- Round emblem on a mower's hood, seen from above and from a few metres away.
- Lies on the flat floor of a recess, 102 mm wide. Datum: the middle line and the mouth of a finger grip behind it.
- Centre 40 mm ahead of that mouth. At least 5 mm must stay free in front of it.
- Fingers slide over the emblem into the grip, whose lower lip is 2 mm above the floor, so nothing may catch them.
- No holes are available in the floor.
- Sun, rain, hose water. 30,000 a year.

With no holes in the floor, the badge needs a full flat back for adhesive. At 64 mm diameter it gives about 32 cm² of bond and leaves some 8 mm to the grip.

Fingers pass over it, so no edge is left sharp. A rim 3 mm wide and 1.8 mm thick steps up 1.4 mm to a shallow dome, 3.8 mm at the middle, and the outer edges of rim and dome are rounded, by 0.8 and 1 mm.

I mould it in coloured ASA. The colour goes right through, so scratches and sunlight do not expose another one as they would with paint. The shape tapers upward from the back, and a plain two-plate mould is enough.

The model, in build123d:

```python
"""Badge. The origin is the middle of its flat back, 40 mm ahead of the grip's mouth; Z points up from the recess's floor."""

import math
from build123d import *

BADGE_R = 32
BADGE_T = 3.8
BADGE_RIM_W = 3
BADGE_RIM_T = 1.8
SIDE_VIEW = Plane.XZ  # sketches in (x, z); its normal points to -Y


def outline(corners, grow=0.0):
    """A wire through corners (x, y, radius), with every side moved outward by grow."""
    if sum(a[0] * b[1] - a[1] * b[0] for a, b in zip(corners, [*corners[1:], corners[0]])) < 0:
        corners = corners[::-1]
    points, stops = [Vector(c[0], c[1]) for c in corners], []
    for k, point in enumerate(points):
        come, go = (point - points[k - 1]).normalized(), (points[(k + 1) % len(points)] - point).normalized()
        turn = math.atan2(come.cross(go).Z, come.dot(go))
        out = Vector(come.Y + go.Y, -come.X - go.X).normalized()
        point += out * (grow / math.cos(turn / 2))
        if corners[k][2] and abs(turn) > 1e-3:
            radius = max(corners[k][2] + (grow if turn > 0 else -grow), 0.4)
            reach, sag = radius * abs(math.tan(turn / 2)), math.copysign(radius / math.cos(turn / 2) - radius, turn)
            stops.append((point - come * reach, point - out * sag, point + go * reach))
        else:
            stops.append((point,))
    arcs = [Edge.make_three_point_arc(*stop) if len(stop) == 3 else None for stop in stops]
    lines = [Edge.make_line(a[-1], b[0]) for a, b in zip(stops, [*stops[1:], stops[0]])]
    return Wire([edge for pair in zip(arcs, lines) for edge in pair if edge])


def spun(profile, mode=Mode.ADD):
    """Revolves corners (radius, z) or (radius, z, corner radius) about Z."""
    revolve(Face(SIDE_VIEW * outline([(*corner, 0)[:3] for corner in profile])), Axis.Z, mode=mode)


with BuildPart() as badge:
    dome = BADGE_R - BADGE_RIM_W
    spun([(0, 0), (BADGE_R, 0), (BADGE_R - 0.2, BADGE_RIM_T, 0.8), (dome, BADGE_RIM_T), (dome - 0.2, BADGE_T - 0.6, 1), (dome / 3, BADGE_T, 400), (0, BADGE_T)])

result = badge.part
```
